Floor of a cleaning robot's frame, underside 73 mm above ground. Positions in mm: x forward, y left, from the centre line 30 behind the drive axle.
- Axle clamps on top: M6 at x 30±16, y ±117. Stiffening bar beneath: M3 at 30, ±60.
- Side walls, inner faces y ±138: M4 at height 90, x −212, −162, −36, −12, 69. Axles cross at x 30.
- Two battery packs stand on x −142 to 33, y ±102, and leave to the right at the rear.
- Their strap: M4 at x 61.5 and −157.5, y 28 and −8. Stops: M4 at −54.5±15, 116.5 and −24±15, −116.5.
- Rear caster: M4, 38 square, at −260, 0.
- Actuator: M4 at −158, −45±16; 8 rod between, in a 14 spring that bears on the actuator through the plate.
- Bulkhead: M4 at −277, ±66.
- Passages: moving 28 hose −197, 0; 40 silencer 76, −60; tubes −164, −115 and −258, −66.
- Sensors, 24 x 9: −262, ±108, facing 45° down and back.
- Load 670 N; wet; hands reach underneath. 2,000 yearly.

Nearly everything bolts to this plate, so it is one sheet of 3 mm steel, laser cut and folded: every hole comes from one cut, with no tool.

- **Sides:** three flanges per side fold up to the walls and carry their press nuts. The gap at x 2 to 58 lets the axle through; the one at −148 to −49 lets the packs slide out.
- **Under the packs:** the stiffening bar's M3 screws are countersunk from above, so the packs stand flat.
- **Threads:** caster, strap and stops get press nuts, because a 3 mm sheet is thin for tapped M4. Clamps, actuator and bulkhead get clearance holes, and their screws come from below.
- **Sensors:** two tabs at the rear are bent up by 45° and aim them without brackets.
- **Hose:** a 46 mm hole leaves the 28 mm hose 9 mm all round to move.

The outline's edges are brushed to 0.3 mm for the hands, and the sheet is zinc plated against the wet.

The model, in CadQuery:

```python
"""Base plate."""

import math
import cadquery as cq

X, Y, Z = cq.Vector(1, 0, 0), cq.Vector(0, 1, 0), cq.Vector(0, 0, 1)
SIDES = (1, -1)  # left, right
BOND = 0.15  # glue line round a sensor
RANGE_SENSOR = (148, 363, (24, 9, 12))


def break_edges(sheet, t):
    """Both rims of a sheet's outline; holes stay square for their press nuts."""
    skins, sides = [], []
    for face in sheet.faces().vals():
        (skins if face.Area() > t * face.outerWire().Length() / 2 else sides).append(face)
    burrs = []
    for skin in skins:
        for rim in skin.outerWire().Edges():
            middle = rim.positionAt(0.5)
            for side in sides:
                if not any(rim.isSame(e) for e in side.Edges()):
                    continue
                a, b = skin.normalAt(middle), side.normalAt(middle)
                if a.getAngle(b) < math.radians(30):
                    continue
                size = (2 * EDGE_BREAK, EDGE_BREAK * math.sqrt(2))
                if rim.geomType() == "LINE":
                    start, end = rim.startPoint(), rim.endPoint()
                    burr = cq.Workplane(cq.Plane(start, a - b, end - start)).rect(*size).extrude(rim.Length())
                else:
                    plane = cq.Plane(middle, a - b, rim.tangentAt(0.5))
                    centre, turn = rim.arcCenter(), math.degrees(rim.Length() / rim.radius())
                    tip = centre + rim.normal()
                    burr = (
                        cq.Workplane(plane)
                        .rect(*size)
                        .revolve(turn, plane.toLocalCoords(centre), plane.toLocalCoords(tip))
                        .rotate(centre, tip, -turn / 2)
                    )
                burrs.append(burr.val())
    return sheet.newObject([sheet.val().cut(*burrs).clean()])


def fold(corner, out, along, turn, length, width, t):
    """A bend in sheet and the leg beyond it, measured from the outer corner; the inner radius is one thickness."""
    turn = math.radians(turn)
    back = 2 * t * math.tan(turn / 2)

    def on_bend(radius, angle):
        return (radius * math.sin(angle) - back, 2 * t - radius * math.cos(angle))

    tip = (length * math.cos(turn), length * math.sin(turn))
    return (
        cq.Workplane(cq.Plane(corner, out, along))
        .moveTo(*on_bend(2 * t, 0))
        .threePointArc(on_bend(2 * t, turn / 2), on_bend(2 * t, turn))
        .lineTo(*tip)
        .lineTo(tip[0] - t * math.sin(turn), tip[1] + t * math.cos(turn))
        .lineTo(*on_bend(t, turn))
        .threePointArc(on_bend(t, turn / 2), on_bend(t, 0))
        .close()
        .extrude(width)
    )


def pairs(*points):
    """Each point on the left, then on the right."""
    return [(x, s * y) for x, y in points for s in SIDES]


PLATE = 3  # thickness of steel
EDGE_BREAK = 0.3  # brushed onto the sheets that a hand meets under the robot
M3_FREE = 3.4
M4_FREE = 4.5
M6_FREE = 6.6
PRESS_NUT_HOLE = 5.4  # for a self-clinching M4 nut
COUNTERSINK = 6.9
BASE_Z = 73
BASE_TOP = BASE_Z + PLATE
WALL_Y = 138
REAR_X = -292
BASE_FLANGES = [(-224, -148), (-49, 2), (58, 80)]
WALL_SCREWS = [(x, 90) for x in (-212, -162, -36, -12, 69)]
REAR_FOOT_SCREWS = pairs((-277, 66))
AXLE_X = 30
CLAMP_Y = 117
CLAMP_PITCH = 32
AXLE_BEAM_SCREWS = pairs((AXLE_X, 60))
CLAMP_SCREWS = pairs(*((AXLE_X + s * CLAMP_PITCH / 2, CLAMP_Y) for s in SIDES))
REAR_CASTER_X = -260
CASTER_PITCH = 38
CASTER_SCREWS = [(REAR_CASTER_X + a * CASTER_PITCH / 2, b * CASTER_PITCH / 2) for a in SIDES for b in SIDES]
BATTERY, BATTERY_PLAY, BATTERY_BAY_X = (87, 204, 160), 0.5, -54.5
BATTERY_END = BATTERY[1] / 2 + BATTERY_PLAY
STRAP_HALF = BATTERY[0] + 2 * BATTERY_PLAY
STRAP_REACH = (STRAP_HALF + 36, STRAP_HALF + 23)  # the front foot reaches past the axle beam
STRAP_SCREWS = [(BATTERY_BAY_X + s * (reach - 8), 10 + y) for s, reach in zip(SIDES, STRAP_REACH) for y in (-18, 18)]
BATTERY_STOP_SCREWS = [(x + dx, s * (BATTERY_END + 14)) for x, s in zip((BATTERY_BAY_X, -24), SIDES) for dx in (-15, 15)]
SQUEEGEE_LIFT = (-158, -45)
SQUEEGEE_LIFT_SCREWS = [(SQUEEGEE_LIFT[0], SQUEEGEE_LIFT[1] + s * 16) for s in SIDES]
HOLDER_RADII = (214, 240)
SQUEEGEE_MID = sum(HOLDER_RADII) / 2
WET_PORT = (AXLE_X - SQUEEGEE_MID, 0)
CLIFF_TAB_X, CLIFF_TAB_Y, CLIFF_TAB_LENGTH, CLIFF_TILT = -250, (91, 125), 28, 45
CLIFF_TAB_WAY = cq.Vector(-math.cos(math.radians(CLIFF_TILT)), 0, math.sin(math.radians(CLIFF_TILT)))
EXHAUST = (76, -60)
MUFFLER_R = 20
VALVE = (-165, -122)
DRIP_DRAIN = (-258, -66)
VALVE_OUTLET = (VALVE[0], VALVE[1] + 6)
FEED_WAY, TUBE_HOLE = (VALVE_OUTLET[0] + 1, VALVE_OUTLET[1] + 1), 14  # the tube to the spray bar runs under the base plate

edge, (inner, outer), setback = WALL_Y - 2 * PLATE, CLIFF_TAB_Y, 2 * PLATE * math.tan(math.radians(CLIFF_TILT / 2))
root = CLIFF_TAB_X + setback

half = [
    (BASE_FLANGES[-1][1], edge),
    (root, edge),
    (root, inner),
    (root + PLATE, inner),
    (root + PLATE, inner - PLATE),
    (REAR_X - 2, inner - PLATE),
]
plate = (
    cq.Workplane("XY", origin=(0, 0, BASE_Z))
    .polyline(half + [(x, -y) for x, y in reversed(half)])
    .close()
    .extrude(PLATE)
    .edges("|Z and <X")
    .fillet(5)
    .edges("|Z and (>Y or <Y) and (not >X)")
    .fillet(3)
)

# tabs for the cliff sensors
tab = fold((CLIFF_TAB_X, inner, BASE_Z), -X, Y, CLIFF_TILT, CLIFF_TAB_LENGTH, outer - inner, PLATE)
tab = tab.edges("|(1,0,1)").fillet(3)
sensor = cq.Vector(CLIFF_TAB_X, (inner + outer) / 2, BASE_Z) + CLIFF_TAB_WAY * 17
window = (
    cq.Workplane(cq.Plane(sensor, Y, Y.cross(CLIFF_TAB_WAY)))
    .slot2D(*(v + 2 * BOND for v in RANGE_SENSOR[2][:2]))
    .extrude(PLATE)
)
tab = tab.cut(window)
plate = plate.union(tab).union(tab.mirror("XZ"))

# flanges for the walls
for x0, x1 in BASE_FLANGES:
    flange = fold((x0, WALL_Y, BASE_Z), Y, X, 90, 98 - BASE_Z, x1 - x0, PLATE)
    plate = plate.union(flange).union(flange.mirror("XZ"))
plate = plate.cut(cq.Workplane("XZ").pushPoints(WALL_SCREWS).circle(PRESS_NUT_HOLE / 2).extrude(WALL_Y, both=True))

plate = (
    plate.copyWorkplane(cq.Workplane("XY", origin=(0, 0, BASE_TOP)))
    .pushPoints(CASTER_SCREWS + STRAP_SCREWS + BATTERY_STOP_SCREWS)
    .hole(PRESS_NUT_HOLE, PLATE)
    .pushPoints(CLAMP_SCREWS)
    .hole(M6_FREE, PLATE)
    .pushPoints(SQUEEGEE_LIFT_SCREWS + REAR_FOOT_SCREWS)
    .hole(M4_FREE, PLATE)
    .pushPoints([FEED_WAY, DRIP_DRAIN])
    .hole(TUBE_HOLE, PLATE)
    .pushPoints([SQUEEGEE_LIFT])
    .hole(18, PLATE)
    .pushPoints([WET_PORT])
    .hole(46, PLATE)
    .pushPoints(AXLE_BEAM_SCREWS)
    .cskHole(M3_FREE, COUNTERSINK, 90, PLATE)
    .pushPoints([(EXHAUST[0] + 10, EXHAUST[1])])
    .slot2D(2 * MUFFLER_R + 23, 2 * MUFFLER_R + 3)
    .cutBlind(-PLATE)
)

result = break_edges(plate, PLATE)
```
